On a drone's hub, a clamp for one arm is drawn together by two long M2.5 screws that come up from below, 22 mm apart, and this piece receives them on top of the upper plate. The screw ends reach 4.8 mm above that plate, and a 6 mm post stands on almost the same line, 20 mm from the midpoint between the screws. Lift on the arm adds up to 75 N to the pair; the piece is in plain sight outdoors, and 12,000 are needed a year.

Two loose nuts would each need holding with a spanner. One strip with both threads can't turn, so a single key from below is enough.

It is routed from 4.76 mm 6061-T6 plate, and the screws fill its full thickness: nearly two thread diameters, ample for 75 / 2 = 37 N each plus the tightening force.

The strip is 28 mm long, so its end lies 14 mm from the middle and clears the post by about 3 mm. Round each thread it is 5.5 mm wide, which leaves 1.5 mm of metal beside the screw. Between the threads it only ties the two ends together, so it narrows to 3.5 mm. Rounded ends and corners suit the cutter. Tumbling and orange anodising finish a piece that everyone will see.

The model, in build123d:

```python
"""Nut strip."""

from build123d import *

M25 = 2.5
THIN_PLATE = 4.76
CLAMP_W = 28
CLAMP_SCREW_Y = 11
STRIP_H, STRIP_END, STRIP_WAIST, STRIP_WAIST_L = THIN_PLATE, 5.5, 3.5, 12


def about_x(half):
    return half + [(x, -y) for x, y in reversed(half)]


def about_y(half):
    return half + [(-x, y) for x, y in reversed(half)]


def about_both(quarter):
    return about_x(about_y(quarter))


def outline(points, radius=0):
    """A polygon with rounded corners, facing +z."""
    area = sum(a[0] * b[1] - b[0] * a[1] for a, b in zip(points, points[1:] + points[:1]))
    with BuildSketch() as shape:
        Polygon(*(points if area > 0 else points[::-1]), align=None)
        if radius:
            fillet(shape.vertices(), radius)
    return shape.sketch


end, waist = STRIP_END / 2, STRIP_WAIST / 2
with BuildPart() as strip:
    with BuildSketch() as shape:
        add(outline(about_both([(CLAMP_W / 2, end), (STRIP_WAIST_L / 2 + 2, end), (STRIP_WAIST_L / 2, waist)])))
        fillet(shape.vertices().filter_by(lambda v: abs(v.X) < CLAMP_SCREW_Y), 4)
        fillet(shape.vertices().filter_by(lambda v: abs(v.X) > CLAMP_SCREW_Y), 2.5)
    extrude(amount=STRIP_H)
    with GridLocations(2 * CLAMP_SCREW_Y, 0, 2, 1):
        Hole(M25 / 2)

result = strip.part
```
